Two identical cheeks close the ends of a toy digger's bucket, which scoops rice and beads. Four flat plates, 2.5 mm thick, run between them. Coordinates are x forward and y up, from the rear edge of the top plate, at mid-thickness.

| Plate | Tongue centre | Angle | Tongue width |
|---|---|---|---|
| Top | 12.7, 0 | 0° | 8.4 |
| First back | 33.7, −6.9 | −42° | 6.6 |
| Second back | 41.5, −24.1 | −89° | 6.6 |
| Lip | 32.7, −47.2 | −125° | 8.4 |

- The top and lip plates are screwed on from outside; the back plates are only trapped.
- The lip's teeth end at 21.9, −62.6 and must lead the cheeks into the rice.
- The bucket carries 20 g and knocks against tables.
- Make 40,000 a year.

The outline follows the four plates. Its edge runs 3.9 mm outside their middles, so 2.5 mm of wood remains beyond each 2.8 mm slot. The three outer corners are rounded to 14 mm, which gives a curved back for knocks against the table.

The mouth is one straight edge from the top plate's rear to a point beside the lip. Measured along the lip, that point stops about 2.6 mm short of the teeth, so the teeth lead. It is rounded to 0.8 mm, and the corner at the top of the mouth is cut off.

All four slots have 0.3 mm of play each way: 8.7 mm long for the screwed tongues and 6.9 mm for the plain ones. The shorter slots also stop a child from putting a screwed plate where a back plate belongs. Laser-cut 2.5 mm plywood needs no other step, and the same piece serves at either end.

The part in FreeCAD (millimetres):

```python
"""Bucket side. X is forward and Y up, but the top plate's rear edge lies at X = 64.5 (FORK_ROOT): take 64.5 off X to get the brief's places."""

import FreeCAD as App
import Part
from FreeCAD import Vector
from math import cos, radians, sin

PLY = 2.5  # basswood model plywood
PLAY = 0.3  # of a tab in its slot
SLOT_W = PLY + PLAY
SCREW_TAB = 8.4  # a tab that is slit for a screw
PLAIN_TAB = 6.6
FORK_ROOT = 64.5
TOP_WALL_L, BACK_WALL_L = 25.4, 19.4
WALL_GAP = 0.6  # from a wall's edge to the corner where two walls' middles meet
WALL_ANGLES = (0, -42, -89, -125)
LIP_SCREW_AT = 15
TOOTH_TIP = 0.8
BUCKET_RIM, BUCKET_R = 3.9, 14  # the side's edge, from the walls' middles
BUCKET_TIP = 32.5  # along the lip
BUCKET_NOSE_L, BUCKET_NOSE_H = 2.5, 5  # the cut corner at the top of the mouth


def step(start, length, angle):
    """The point that lies length from start, toward angle."""
    return start + Vector(length * cos(radians(angle)), length * sin(radians(angle)), 0)


CORNERS = [Vector(FORK_ROOT + TOP_WALL_L + WALL_GAP, 0, 0)]
for wall_angle in WALL_ANGLES[1:3]:
    CORNERS.append(step(CORNERS[-1], BACK_WALL_L + 2 * WALL_GAP, wall_angle))
WALL_TABS = [
    Vector(FORK_ROOT + TOP_WALL_L / 2, 0, 0),
    step(CORNERS[0], BACK_WALL_L / 2 + WALL_GAP, WALL_ANGLES[1]),
    step(CORNERS[1], BACK_WALL_L / 2 + WALL_GAP, WALL_ANGLES[2]),
    step(CORNERS[2], LIP_SCREW_AT + WALL_GAP, WALL_ANGLES[3]),
]


def edges_at(shape, *points):
    """The upright edges that stand on the points."""
    middles = [p + Vector(0, 0, PLY / 2) for p in points]
    return [e for e in shape.Edges if any(e.CenterOfMass.distanceToPoint(m) < 0.01 for m in middles)]


# The rim runs parallel to the walls, so each of its corners lies on the bisector of two walls
rim = [step(corner, BUCKET_RIM / cos(radians(a - b) / 2), (a + b) / 2 + 90) for corner, a, b in zip(CORNERS, WALL_ANGLES, WALL_ANGLES[1:])]
tip = step(step(CORNERS[2], BUCKET_TIP, WALL_ANGLES[3]), BUCKET_RIM, WALL_ANGLES[3] + 90)
mouth = Vector(FORK_ROOT, BUCKET_RIM - BUCKET_NOSE_H, 0)
nose = Vector(FORK_ROOT + BUCKET_NOSE_L, BUCKET_RIM, 0)

outline = Part.makePolygon([mouth, tip, *reversed(rim), nose, mouth])
side = Part.Face(outline).extrude(Vector(0, 0, PLY))
side = side.makeFillet(BUCKET_R, edges_at(side, *rim))
side = side.makeFillet(TOOTH_TIP, edges_at(side, tip))
for at, angle, width in zip(WALL_TABS, WALL_ANGLES, (SCREW_TAB, PLAIN_TAB, PLAIN_TAB, SCREW_TAB)):
    slot = Part.makeBox(width + PLAY, SLOT_W, PLY, Vector(-(width + PLAY) / 2, -SLOT_W / 2, 0))
    slot.rotate(Vector(0, 0, 0), Vector(0, 0, 1), angle)
    slot.translate(at)
    side = side.cut(slot)

result = side
Part.show(result)
```
